The sprung face of a drop impactor slides on two 16 mm hardened rods. Each rod runs inside a coil spring, in a tube that belongs to the body above. Design that tube. Heights are from the spring's seat under the body's steel disc, up positive.

- Disc: a 34 mm H7 bore from 0 to +25. A cap on the rod comes to rest on the disc's top face, and must not hit the tube.
- Spring: 38.4 mm inside diameter, below 0.
- Two linear ball bushes, 28 × 37 mm, rated 774 N each, go in the tube. They must stay round.
- Face plate: at −208, rising to −148, where the tube must stop it.
- At that end of stroke, a 5 mm cross hole in the rod is centred at −142. It must not reach the balls.
- Side load: half of a 1400 N thrust, 50 mm off centre.
- 40 a year.

The off-centre thrust puts 700 N × 50 mm = 35 N·m on each tube. With the bushes end to end, 37 mm between centres, each would see 946 N, over its rating. One at each end of the tube makes it 125.5 mm and 279 N.

The tube is turned from free-cutting steel and is 172.5 mm long. Its outside is 37 mm, 0.7 mm clear of the spring all round. A shoulder rests on the spring's seat, with a 148 mm length below that stops the face plate. The spigot above ends 0.5 mm under the disc's top, so the cap lands on the disc.

A press fit would squeeze the upper bush through the spigot's 3 mm wall. The spigot is therefore 33.97 mm and the bush seats 28.03 mm, which leaves room for retaining compound. The lower bush sits 10 mm inside the mouth; the rod's cross hole rises only 8.5 mm into it. Between the bushes an 18 mm bore clears the rod.

The model, in CadQuery:

```python
"""Guide tube. Set in the disc with retaining compound, up to its shoulder, inside a spring; its two ball bushes keep the striking face from cocking. z = 0 is the tube's lower end, 148 mm below the spring's seat."""

import cadquery as cq

BALL_BUSH = {16: (28, 37), 20: (32, 42)}  # shaft: outside and length of the linear ball bushes LM16 and LM20
DISC_Z = 335
DISC_T = 35
DISC_POCKET = 10
FACE_Z = 105
FACE_T = 35
FACE_POCKET = 3
SPRING_STROKE = 60
PLUNGER_D = 16
TUBE_D, TUBE_SPIGOT, TUBE_BORE, TUBE_MOUTH, TUBE_SUNK = 37, 34, 18, 10, 0.5  # the guide tube; the rod's cross hole stays in the mouth, below the balls
DISC_TOP = DISC_Z + DISC_T
SPRING_Z = FACE_Z + FACE_T - FACE_POCKET
SPRING_L = DISC_Z + DISC_POCKET - SPRING_Z
TUBE_Z = SPRING_Z + SPRING_STROKE  # the tubes' ends stop the springs' stroke
TUBE_STEP, TUBE_L = SPRING_L - SPRING_STROKE, DISC_TOP - TUBE_SUNK - TUBE_Z
LEAD_IN = 0.5
BOND = 0.03

TUBE_SEAT = (BALL_BUSH[PLUNGER_D][0] + BOND) / 2
TUBE_SEATS = (TUBE_MOUTH + BALL_BUSH[PLUNGER_D][1], BALL_BUSH[PLUNGER_D][1])  # deep, from below and from above
TUBE_LINE = [(TUBE_SPIGOT / 2 - LEAD_IN, TUBE_L), ((TUBE_SPIGOT - BOND) / 2, TUBE_L - LEAD_IN), ((TUBE_SPIGOT - BOND) / 2, TUBE_STEP), (TUBE_D / 2, TUBE_STEP)]

tube = (
    cq.Workplane("XZ")
    .polyline([(0, TUBE_L), *TUBE_LINE, (TUBE_D / 2, 1), (TUBE_D / 2 - 1, 0), (0, 0)])
    .close()
    .revolve(360, (0, 0, 0), (0, 1, 0))
    .faces(">Z")
    .workplane(origin=(0, 0, TUBE_L))
    .cboreHole(TUBE_BORE, 2 * TUBE_SEAT, TUBE_SEATS[1])
    .faces("<Z")
    .workplane(origin=(0, 0, 0))
    .hole(2 * TUBE_SEAT, TUBE_SEATS[0])
)

result = tube
```
